Two optical packages lie side by side in a module's housing, and something must hold them against the push of the fibre plugs, 5 N each, rearward, plus a squeezed gasket. Datum: cage stop (y, rearward), underside (z).

The packages' axes are at x ±3.125, z 4.5. Each has a groove of 2.9 diameter between 4.4 flanges, from y 7.28 to 7.84. Their cans end at y 14.6 with undersides at z 1.9; a thermal pad presses the laser's can down, so it needs backing.

The housing offers three ribs to bear on, at x 0 and at both side walls, with front faces at y 7.74 when measured at z 6. They hang from the roof: the side ribs reach in to x ±5.4 and end at z 1.4, the middle one ends at z 3.25. The bay is 11.85 wide at z 0 and narrows 1° a side. A sheet floor at z 0.2 closes it last. A circuit board starts at y 16.3.

Fit it from below, removable for rework. 50,000 a year.

One folded strip can do both jobs: hold the grooves and back the cans. It is stainless 304, 0.46 thick, from a progressive die, which slips into the 0.56 grooves with 0.1 to spare.

The front wall is a fork. Two slots 2.95 wide, open at the top, rise round the grooves until the packages rest in their round ends. The flanges push this wall rearward, and its back face bears on the three ribs, so the plugs' load goes straight into the housing.

From the fork a flat floor runs back along the housing's sheet floor, which keeps the piece from dropping. At y 14.2 it turns up into two lips that end at z 1.9, directly under the cans, so the thermal pad stays squeezed.

It is 11.5 wide, which still clears the narrowing bay at the fork's top, z 6. The fork's upper corners have 0.4 radius to lead it in.

The model, in OpenSCAD:

```openscad
// Optics retainer. A cradle that lies on the cover: a fork for the grooves of both receptacles, and a lip under each can.

$fn = 96;

DRAFT = 1;
BAY_FRONT = 6.1;
PORT_PITCH = 6.25;
AXIS_Z = 4.5;
BORE_D = 2.95;
PORTS = [-PORT_PITCH / 2, PORT_PITCH / 2];
RECESS = 0.2;
GASKET_T = 0.8;
GASKET_SQUEEZE = 0.2;
GASKET_Y = BAY_FRONT + AXIS_Z * tan(DRAFT);
BARREL_D = 2.9;
FLANGE_T = 0.5;
FLANGE_Y = GASKET_Y + GASKET_T - GASKET_SQUEEZE;
CAN_END = 14.6;
CAN_D = 5.2;
FORK_Y = FLANGE_Y + FLANGE_T;
FORK_T = 0.46;
FORK_W = 11.5;
FORK_TOP = 6;
FORK_R = 0.4;
// a lip of the retainer under each can
CRADLE_Y = CAN_END - 0.4;
CRADLE_GAP = 3.4;
CRADLE_TOP = AXIS_Z - CAN_D / 2;
EPS = 0.01;

// arc in the side view, about the centre that both faces of a bend share
function bend(y, r, from, to, n = $fn / 4) = [
    for (i = [0 : n])
        let (a = from + (to - from) * i / n)
        [y + r * cos(a), RECESS + 2 * FORK_T + r * sin(a)]
];

// side view: y, z
module cradle_profile() {
    front = FORK_Y + 2 * FORK_T;
    back = CRADLE_Y - 2 * FORK_T;
    polygon(concat(
        [[FORK_Y, FORK_TOP + EPS]],
        bend(front, 2 * FORK_T, 180, 270),
        bend(back, 2 * FORK_T, 270, 360),
        [[CRADLE_Y, CRADLE_TOP], [CRADLE_Y - FORK_T, CRADLE_TOP]],
        bend(back, FORK_T, 360, 270),
        bend(front, FORK_T, 270, 180),
        [[FORK_Y + FORK_T, FORK_TOP + EPS]]
    ));
}

module slots() {
    for (x = PORTS)
        translate([x, AXIS_Z + (FORK_TOP - BARREL_D) / 2])
            hull()
                for (s = [-1, 1])
                    translate([0, s * (FORK_TOP - BORE_D) / 2])
                        circle(d = BORE_D);
}

// front view: x, z; it runs on below the floor, so only the tips of the fork are rounded
module fork_profile() {
    offset(r = FORK_R) offset(delta = -FORK_R)
        difference() {
            translate([-FORK_W / 2, -1])
                square([FORK_W, FORK_TOP + 1]);
            slots();
        }
}

module cradle() {
    intersection() {
        rotate([90, 0, 90])
            linear_extrude(FORK_W + 2 * EPS, center = true)
                cradle_profile();
        translate([0, CRADLE_Y + EPS, 0])
            rotate([90, 0, 0])
                linear_extrude(CRADLE_Y)
                    fork_profile();
    }
}

module gap() {
    translate([-CRADLE_GAP / 2, CRADLE_Y - 2 * FORK_T, 0])
        cube([CRADLE_GAP, 4 * FORK_T, CRADLE_TOP + EPS]);
}

difference() {
    cradle();
    gap();
}
```
